- Lid over the motor coupling of a linear module. It comes off whenever the coupling is serviced.
- Datum: the middle of its four screws; x along the module, y across.
- It lies on two side covers with a 70 mm slot between them. Their M4 threads are at x ±21, y ±52.
- The narrowest module is 120 mm wide over its side covers.
- On one side a strip clamp ends at x -29.
- Somebody may press on the middle with 50 N.
- Water-based mist and dust settle on it.
- 300 a year, three for each robot.

A flat sheet is enough here, so the only real question is how thick. Taken as a beam across the 70 mm slot, 1 mm of stainless steel sees 50 x 70 / 4 / (56 x 1² / 6) = 94 MPa and sags about 0.4 mm. That is stiff enough, and the lid hardly stands out above the side covers.

It measures 56 x 116 mm. That leaves 1 mm to the strip clamp and 2 mm to each side of the narrowest module, with 6 to 7 mm of metal from screw centre to edge. Four 4.5 mm holes give the M4 screws some play.

I choose 304 because it stands the mist without paint or plating that screw heads would break at every service. Laser cutting needs no tool, and the 2 mm corners are safe to handle.

CAD program (FreeCAD, mm):

```python
"""Coupling cover."""

import FreeCAD as App
import Part
from FreeCAD import Vector

CLEARANCE = {3: 3.4, 4: 4.5, 5: 5.5, 6: 6.6, 8: 9}
CORNER = 2
LID_LENGTH, LID_WIDTH, LID_SCREWS = 56, 116, (42, 104)  # cover over the coupling
THIN = 1


def make_coupling_cover():
    cover = Part.makeBox(
        LID_LENGTH, LID_WIDTH, THIN, Vector(-LID_LENGTH / 2, -LID_WIDTH / 2, 0)
    )
    corners = [
        e for e in cover.Edges
        if e.BoundBox.ZLength > THIN / 2
    ]
    cover = cover.makeFillet(CORNER, corners)
    holes = [
        Part.makeCylinder(
            CLEARANCE[4] / 2,
            THIN + 2,
            Vector(x * LID_SCREWS[0] / 2, y * LID_SCREWS[1] / 2, -1),
        )
        for x in (-1, 1)
        for y in (-1, 1)
    ]
    return cover.cut(holes)


result = make_coupling_cover()
Part.show(result)
```
